Where a robot's folding camera mast stands on its tower, a springy plastic conduit passes through the tower's top plate. It needs a guide there. 60 a year.

- Conduit: 6.2 mm thick. It slides up and down by 110 mm, and bends over sideways when the mast is folded.
- Plate: 8 mm aluminium with a reamed 16 mm hole.
- Above the plate there is a space 26 mm across and 10 mm high, inside the mast's foot.
- Rain runs down inside the mast onto the plate. It must drain away there and not into the tower, which holds electrical terminals.
- No edge may cut the conduit, and the guide must not work loose.

The conduit rubs here each time the mast moves, so the guide is acetal, which slides dry and is kinder to plastic than the plate's edge. At this volume it is turned from rod.

It is 16.08 mm across and pressed into the 16 mm hole, so it needs no screws. A 19 mm flange stops it on the plate.

The flange is also meant to keep the water out. It stands 3 mm up, and in the 26 mm space that leaves a ring 3.5 mm wide for the water. By itself that isn't enough: the mast's foot stands flat on the plate all round, so the ring has no outlet. It holds only 0.7 ml, and then the water runs over the rim into the tower. No shape of the guide can drain it, so the foot's designer is asked for a drain groove 5 mm wide and 3 mm deep, milled right across the foot's underside, from the hinge's side to the side away from it. An outlet on one side alone won't do: with the robot on a slope and that side uphill, the water tops the rim at about 6°. With both, the rain runs round the guide and out. The guide keeps the tower dry only with that groove, so it isn't fitted under a foot without one.

The 11 mm bore gives the conduit 2.4 mm on every side, so it can lean without jamming. Its upper mouth is rounded by 3 mm, nearly the whole width of the rim, because the folded mast bends the conduit over it. The lower mouth sees less bending and has 1.5 mm.

CAD program (CadQuery, mm):

```python
"""Cable guide. The mast's conduit slides through it, and bends over its mouth as the mast folds.
It stands up into the mast's foot, so that rain that runs down the tubes drains off round it, by the groove asked for under the foot."""

import cadquery as cq

TOWER_CAP_T = 8

MAST_GUIDE_D = 16

d, way_in = MAST_GUIDE_D + 0.08, MAST_GUIDE_D - 5

bush = (
    cq.Workplane("XZ")
    .polyline([
        (way_in / 2, -TOWER_CAP_T),
        ((d - 1) / 2, -TOWER_CAP_T),
        (d / 2, 0.5 - TOWER_CAP_T),
        (d / 2, 0),
        (19 / 2, 0),
        (19 / 2, 2.5),
        (18 / 2, 3),
        (way_in / 2, 3),
    ])
    .close()
    .revolve(360, (0, 0, 0), (0, 1, 0))
    .faces("<Z").edges(cq.selectors.RadiusNthSelector(0)).fillet(1.5)
    .faces(">Z").edges(cq.selectors.RadiusNthSelector(0)).fillet(3)
)

result = bush
```
